Two castors sit side by side under a trolley's chassis, and a cross-member must carry them between two 20 mm square side tubes whose inner faces are 384 mm apart. From its middle, the castors' 100 x 85 mm plates (100 along the trolley) centre at ±148 mm, with 9 mm holes at 80 x 60 mm for M8; a plastic deck lies on top, level with the tubes, and is held by M5 screws at (162, 38), (134, -38), (-162, 38) and (-134, -38), x being across the trolley. On a bad floor one wheel can press up with 836 N, up to 35 mm off its plate's centre; a swivelling fork sweeps a 39 mm radius 17.5 mm below the plate's top, and more further down. The need is 8,000 a year.

With its wheel swung inward, a castor presses 89 mm from one side tube's centre and 315 mm from the other's, so the member bends with 836 x 89 x 315 / 404 = 58 N·m. A flat 112 x 2.5 mm strip has 117 mm³ and would see 496 MPa, far over the yield of S235. Folding its edges down into a channel 20 mm deep gives about 540 mm³ at the bolt holes, and 107 MPa.

The channel opens downward, so its top is flat for the deck and its flanges end level with the side tubes. At 112 mm wide, with inside bends of 2.5 mm, it leaves a 102 mm flat for the 100 mm castor plates. The flanges stand clear of the fork's sweep.

It is stamped, then folded. Eight 10.5 mm holes and four of 7 mm take the pilots of M8 and M5 weld nuts, so every screw can be driven from one side.

The model, in OpenSCAD:

```openscad
// Castor bearer. A channel, open downward; z = 0 is the face that the castors are bolted to.

$fn = 96;

DECK_SCREW = 5;
DECK_SCREW_AT = [14, 38];
HOLES_L = 80;
HOLES_W = 60;
CASTOR_X = 148;
POST_X = 202;
BAR = 20;
THREAD = 8;
BEARER_W = 112;
BEARER_T = 2.5;
BEARER_R = 2.5;
// DIN 929 weld nuts: thread, across flats, height, hole
CASTOR_NUT = [THREAD, 14, 6.5, 10.5];
DECK_NUT = [DECK_SCREW, 10, 4, 7];
BEARER_L = 2 * POST_X - BAR;
SIDES = [-1, 1];
BEARER_BOLTS = [for (s = SIDES, j = SIDES, i = SIDES) [s * CASTOR_X + i * HOLES_W / 2, j * HOLES_L / 2]];
BEARER_SCREWS = [for (s = SIDES, j = SIDES) [s * (CASTOR_X + j * DECK_SCREW_AT[0]), j * DECK_SCREW_AT[1]]];

tip = BEARER_T - BAR;
eps = 0.01;

// Section across the bearer, with rounded upper corners
module section(width, bottom, top, r) {
    hull() {
        for (s = SIDES)
            translate([s * (width / 2 - r), top - r]) circle(r);
        translate([-width / 2, bottom]) square([width, eps]);
    }
}

module channel() {
    rotate([90, 0, 90])
        linear_extrude(BEARER_L + 2 * eps, center = true)
            difference() {
                section(BEARER_W, tip - eps, BEARER_T, BEARER_R + BEARER_T);
                section(BEARER_W - 2 * BEARER_T, tip - 3 * eps, 0, BEARER_R);
            }
}

// Side view of the bearer, with the lower corners of the flanges rounded
module side_view() {
    r = BEARER_T / 2;
    hull() {
        for (s = SIDES)
            translate([s * (BEARER_L / 2 - r), tip + r]) circle(r);
        translate([-BEARER_L / 2, BEARER_T]) square([BEARER_L, eps]);
    }
}

module holes(places, hole) {
    for (p = places)
        translate([p[0], p[1], -eps])
            cylinder(d = hole, h = BEARER_T + 2 * eps);
}

module bearer() {
    difference() {
        intersection() {
            channel();
            rotate([90, 0, 0])
                linear_extrude(BEARER_W + 2, center = true)
                    side_view();
        }
        holes(BEARER_BOLTS, CASTOR_NUT[3]);
        holes(BEARER_SCREWS, DECK_NUT[3]);
    }
}

bearer();
```
